A robot's tray gripper is a long level bar that reaches over a tray and holds it by its two ends. Your part hangs from the bar's outer end and is the side that doesn't move.

Datum is the middle of the bar's end face. The bar is 12 mm thick and 60 mm wide, with two M4 threads 24 mm apart, level, 9 mm deep. A rubber pad, 38 x 8 mm, is glued to your part's inner face, centred 55 mm below the datum. There the opposite hook presses the tray against it with up to 188 N. A thin lip plate that carries half of a tray of up to 30 N is screwed to your part's lower end, 83 mm below the datum, with two M4 screws 24 mm apart.

It should be light, since it sits at the end of the arm, and must not give noticeably. One per machine, six machines a year.

The hook is a short cantilever, and a piece of flat bar is all it takes. I saw it from 40 x 10 mm 6061-T6, 89 mm long, then drill and tap it. It weighs about 0.1 kg.

The pad's 188 N acts 55 mm below the screws: 10.3 N m on the 31 mm of width that the screw holes leave, 31 x 10²/6 = 517 mm³, or 20 MPa. The hook bends by about 0.05 mm at the pad, which the rubber hides.

The screws matter more. The hook pries about its upper edge, 61 mm above the pad and 6 mm above the screws. That gives 188 x 61/6 = 1.9 kN, about 960 N for each M4, well within a tightened screw. The two 4.5 mm holes lie 6 mm from the upper end, which puts that end flush with the bar's top.

Forty millimetres of width backs the whole 38 mm pad. The lower end has two M4 threads, 9 mm deep, for the lip.

The model, in CadQuery:

```python
"""Fixed hook. Z points down, and z = 0 is the arm's flange; the datum, the middle of the bar's end face, is at (-5, 0, 47), on the hook's inner face."""

import cadquery as cq

ARCH_H = 38
ADAPTER, TOOL_PLATE_T = (60, 41), 12
CLAMP = (64, 58, 28)
CLAMP_SPACER = 35
HOOK = (10, 40)
GRIP_HEIGHT = 66
METRIC = {2.5: (0.45, 2.9, 4.5, 2), 3: (0.5, 3.4, 5.5, 2.5), 4: (0.7, 4.5, 7, 3), 5: (0.8, 5.5, 8.5, 4), 6: (1, 6.6, 10, 5),
          8: (1.25, 9, 13, 6), 10: (1.5, 11, 16, 8), 12: (1, 13, 18, 10), 16: (2, 17.5, 24, 14)}
X = (1, 0, 0)
Z = (0, 0, 1)


def above(z):
    return cq.Workplane("XY", origin=(0, 0, z))


def clear(body, face, m, depth, at):
    return body.copyWorkplane(face).pushPoints(at).hole(METRIC[m][1], depth)


def tap(body, face, m, depth, at):
    pitch = METRIC[m][0]
    return body.copyWorkplane(face).pushPoints(at).cboreHole(m - pitch, m, depth, depth + 3 * pitch)


TOOL_Z = ADAPTER[1] + TOOL_PLATE_T
CLAMP_Z = TOOL_Z + CLAMP_SPACER + CLAMP[2] / 2
HELD_Z = CLAMP_Z + GRIP_HEIGHT
LIP_Z = HELD_Z - ARCH_H
HOOK_SCREWS = [(0, -12), (0, 12)]
screw_z = ADAPTER[1] + TOOL_PLATE_T / 2

bar = above(screw_z - 6).rect(*HOOK).extrude(LIP_Z - screw_z + 6)
bar = clear(bar, cq.Workplane(cq.Plane((HOOK[0] / 2, 0, screw_z), Z, X)), 4, HOOK[0], HOOK_SCREWS)
bar = tap(bar, above(LIP_Z), 4, 9, HOOK_SCREWS)

result = bar
```
